The shut-off poppet of a gas regulator has a 2.45 mm stainless steel tail that must be kept in line with its seat while it moves 1 mm, and this part guides it at the bottom of a flat-floored pocket 8 mm across. Heights from that floor are: tail end 2 mm when shut and 1 mm when open, the poppet's 4.2 mm stud 14 and 13 mm, and 3 mm gas drillings centred at 16 mm. A coil spring, 6.6 mm outside and 4.4 mm inside, pushes the poppet up with 45 to 55 N and needs its lower end 2 mm above the floor; the gas is at 15 MPa and may be oxygen, and the yearly need is 5,000.

The spring already presses toward the floor with at least 45 N, so it can hold the guide and no thread or press fit is needed. A foot 2 mm thick gives the spring its seat. At 7.9 mm across, it centres in the pocket with 0.1 mm of play.

From the foot a 4.2 mm sleeve rises inside the spring to 11.5 mm. It keeps the coils centred and holds about 9 mm of the tail when the valve is shut. With 0.05 mm of play in the 2.5 mm bore, the poppet can tilt by only about 0.3°. The sleeve ends 1.5 mm below the stud at full opening and 3 mm below the gas drillings.

Brass C360 turns cleanly, suits oxygen and runs well against a steel tail. The bore is drilled and reamed, with a 0.5 mm chamfer at the top to lead the tail in.

CAD program (CadQuery, mm):

```python
"""Tail guide. The spring holds its foot on the pocket's floor; its sleeve guides the tail over four diameters."""

import cadquery as cq

EDGE = 0.5
POCKET_D = 8
TAIL_D = 2.5
TAIL_GUIDE_L = 11.5
TAIL_GUIDE_T = 2
STUD_D = 4.2
FOOT_EDGE = 0.3

foot = POCKET_D - 0.1

# Half section about z, with both chamfers drawn in
guide = (
    cq.Workplane("XZ")
    .polyline([
        (TAIL_D / 2, 0),
        (foot / 2 - FOOT_EDGE, 0),
        (foot / 2, FOOT_EDGE),
        (foot / 2, TAIL_GUIDE_T),
        (STUD_D / 2, TAIL_GUIDE_T),
        (STUD_D / 2, TAIL_GUIDE_L),
        (TAIL_D / 2 + EDGE, TAIL_GUIDE_L),
        (TAIL_D / 2, TAIL_GUIDE_L - EDGE),
    ])
    .close()
    .revolve(360, (0, 0, 0), (0, 1, 0))
)

result = guide
```
